The lower shell of a 19 kg shop robot is also its bumper. It floats, and carries the cover above it. Datum: floor under the robot's centre, z up. Quantity: 1,000 a year.

1. It surrounds a chassis plate 360 mm square, corners R86, z 28 to 32, and moves 12 mm in any direction before it lands on that edge.
2. It rests on four rubber mounts, 15 mm across with M4 threads, tops at z 62, at (±167, ±78).
3. The cover's six M4 bosses stand on it at z 64.5, at (±176, ±57) and (0, ±176), screwed from below.
4. The cover is 388 mm square, corners R100. Its edge is at z 79.3 at radius 195 and falls 0.13 mm per mm outward. Behind the edge a baffle hangs to z 70, its outer face 185.5 mm from the centre on the straight sides. Under a foot, cover and shell sink 1.5 mm before the cover's legs land on the chassis.
5. Two magnets, 5 × 3 mm, lie with their undersides at z 38, at (±176, 30), over sensors whose tops are at z 35. The sensors' screw heads, 9.5 mm to either side along y, reach z 36.
6. Sensor beams pass below; stay above z 15.
7. Water from the cover's edge must drain outside the chassis. Aerials inside the wall must work.
8. Trolley knocks; 84 N at full stroke.

Aerials behind the wall rule out metal, and knocks ask for a tough plastic, so I mould it in PC-ABS with a 2.5 mm wall and 1 degree of draft. The lower edge is at z 18.

An inward shelf at z 62 does most of the work. It stiffens the wall and widens into lugs for mounts, cover screws and magnets. Between the lugs it is only 8 mm wide, which leaves the middle open. Toward the wall it thins to 1.5 mm, so that no sink mark shows outside.

A 4 mm rim along the shelf's inner edge makes it a gutter under the cover's seam. Eight slots of 3 × 14 mm drain it. They start about 188 mm from the centre on the straight sides, beyond the chassis edge at 180.

The magnets sit in wells in two hanging bosses. The wells are open below, and the magnets lie flush with the bosses' ends at z 38. This leaves 3 mm to the sensors and 2 mm to their screw heads, which the bosses pass over in a knock from front or rear. If a foot has sunk the shell by 1.5 mm, 0.5 mm stays free; with a 1 mm floor under the magnets, a boss would hit a head by 0.5 mm. So only glue holds the magnets: epoxy round the edge, 47 mm² for a magnet of 0.4 g. While it sets, the skirt stands on a plate with a 20 mm acetal peg under each boss, which keeps the magnet flush. The top edge follows the cover's, 0.4 mm below it.

CAD program (CadQuery, mm):

```python
"""Skirt. The bumper: it carries the cover, floats on four rubber mounts, and lands on the chassis' edge at the end of its stroke. Two magnets hang from it over the bumper switches."""

import math
import cadquery as cq

base_w, base_corner, base_draft = 390, 100, 1
skirt_z, seam_z, seam_fall, seam_gap = 18, 79.3, 0.13, 0.4  # the seam follows the shoulder's edge, which falls toward the corners
skirt_wall = 2.5
chassis_z = 28
chassis_t = 4
deck = chassis_z + chassis_t
lug_reach = 176
lug_pitch = 114
lug_d = 14
cover_spots = [(x * lug_reach, y * lug_pitch / 2) for y in (-1, 1) for x in (-1, 1)] + [(0, y * lug_reach) for y in (-1, 1)]
mount_d = 15
mount_l = 30
mount_spots = [(x, y) for y in (-78, 78) for x in (-167, 167)]
shelf_z = deck + mount_l
lug_z = shelf_z + skirt_wall
shelf_w, gutter_h, gutter_t, drain_size, drain_setback = 8, 4, 1.5, (3, 14), 1
shelf_relief, shelf_ramp, ramp_back = 1, 20, 6  # depth, slope, and from the skirt's lower edge to the slope
shelf_fillet, gutter_fillet, boss_fillet = (skirt_wall - shelf_relief) / 2, gutter_t / 2, 0.5
magnet_size, magnet_z, magnet_boss_d = (5, 3), deck + 6, 8  # no floor under the magnets: it would hit the sensors' screw heads when a foot presses the shell down
bumper_spots = [(x * lug_reach, 30) for x in (-1, 1)]


def level(z):
    """A level workplane at the height z."""
    return cq.Workplane("XY", origin=(0, 0, z))


def rounded_square(width, radius):
    return cq.Sketch().rect(width, width).vertices().fillet(radius)


def base_width(z):
    return base_w - 2 * (z - skirt_z) * math.tan(math.radians(base_draft))


def base_outline(back):
    """The skirt's lower edge, less back all round."""
    return rounded_square(base_w - 2 * back, base_corner + 1 - back)


def under_seam(drop=0.0):
    """All that lies below the seam between cover and skirt."""
    height = lambda r: seam_z - drop - seam_fall * (r - base_w / 2)
    return (
        cq.Workplane(cq.Plane((0, 0, 0), (1, 1, 0), (1, -1, 0)))
        .polyline([(0, 0), (320, 0), (320, height(320)), (0, height(0))])
        .close()
        .revolve(360, (0, 0, 0), (0, 1, 0))
    )


def skirt_room():
    """The room under the shelf, which thins toward the wall so that it leaves no sink outside."""
    root = shelf_z + shelf_relief
    room = (
        level(skirt_z)
        .placeSketch(base_outline(skirt_wall))
        .extrude(root - skirt_z, taper=base_draft)
        .faces(">Z")
        .edges()
        .fillet(shelf_fillet)
    )
    ramp = (
        cq.Workplane("YX", origin=(0, 0, root))
        .placeSketch(base_outline(ramp_back))
        .extrude(shelf_relief, taper=90 - shelf_ramp)
    )
    return room.cut(ramp)


def lug(x, y, width):
    """A lug around a spot, reaching out to the shelf."""
    reach = opening / 2 + 1 - max(abs(x), abs(y))
    return (
        cq.Workplane("XY", origin=(x, y, shelf_z))
        .transformed(rotate=(0, 0, 90 * round(math.degrees(math.atan2(y, x)) / 90)))
        .moveTo(reach, width / 2)
        .lineTo(0, width / 2)
        .threePointArc((-width / 2, 0), (0, -width / 2))
        .lineTo(reach, -width / 2)
        .close()
        .extrude(skirt_wall)
    )


def at_bumpers(shape):
    """The shape over each bumper switch, from the magnets' lower end up."""
    return level(magnet_z).pushPoints(bumper_spots).eachpoint(lambda loc: shape.moved(loc), True)


top = seam_z + 1
inner = base_width(shelf_z) - 2 * skirt_wall
opening, corner = inner - 2 * shelf_w, base_corner - skirt_wall - shelf_w

part = (
    level(skirt_z)
    .placeSketch(base_outline(0))
    .extrude(top - skirt_z, taper=base_draft)
    .intersect(under_seam(seam_gap))
    .cut(skirt_room())
)
part = part.cut(
    level(lug_z)
    .placeSketch(rounded_square(inner, base_corner - skirt_wall))
    .extrude(top - shelf_z, taper=-0.5)
    .faces("<Z")
    .edges()
    .fillet(shelf_fillet)
)

# the shelf's rim makes it a gutter under the cover's edge
rim = opening / 2 + gutter_t
part = part.union(
    level(lug_z)
    .placeSketch(rounded_square(2 * rim, corner + gutter_t))
    .extrude(gutter_h, taper=1)
)
part = part.edges(
    cq.selectors.BoxSelector(
        (-rim - 1, -rim - 1, lug_z - 0.1), (rim + 1, rim + 1, lug_z + 0.1), boundingbox=True
    )
).fillet(gutter_fillet)
part = part.cut(level(lug_z).placeSketch(rounded_square(opening, corner)).extrude(gutter_h, taper=-1))

# stiffening shelf with lugs for mounts, cover and magnets, and eight drains outside the chassis' edge
window = level(shelf_z).placeSketch(rounded_square(opening, corner)).extrude(skirt_wall)
for spots, width in ((mount_spots, mount_d + 5), (cover_spots, lug_d), (bumper_spots, magnet_boss_d + 2)):
    for x, y in spots:
        window = window.cut(lug(x, y, width))
part = part.cut(window)

side, diagonal = inner / 2, math.sqrt(2) * (inner / 2 - base_corner + skirt_wall) + base_corner - skirt_wall
for wall, start in ((side, 0), (diagonal, 45)):
    part = part.cut(
        level(shelf_z)
        .polarArray(wall - drain_size[0] / 2 - drain_setback, start, 360, 4)
        .slot2D(drain_size[1], drain_size[0], 90)
        .extrude(skirt_wall)
    )
part = part.cut(level(shelf_z).pushPoints(mount_spots + cover_spots).circle(2.25).extrude(skirt_wall))

boss_top = magnet_boss_d / 2 + 0.3
magnet_boss = cq.Solid.makeCone(magnet_boss_d / 2, boss_top, shelf_z - magnet_z)
magnet_well = cq.Solid.makeCone(magnet_size[0] / 2 + 0.1, magnet_size[0] / 2 + 0.35, lug_z - magnet_z)
part = (
    part.union(at_bumpers(magnet_boss))
    .edges()
    .filter(lambda e: e.geomType() == "CIRCLE" and abs(e.radius() - boss_top) < 0.01)
    .fillet(boss_fillet)
    .cut(at_bumpers(magnet_well))
)

result = part
```
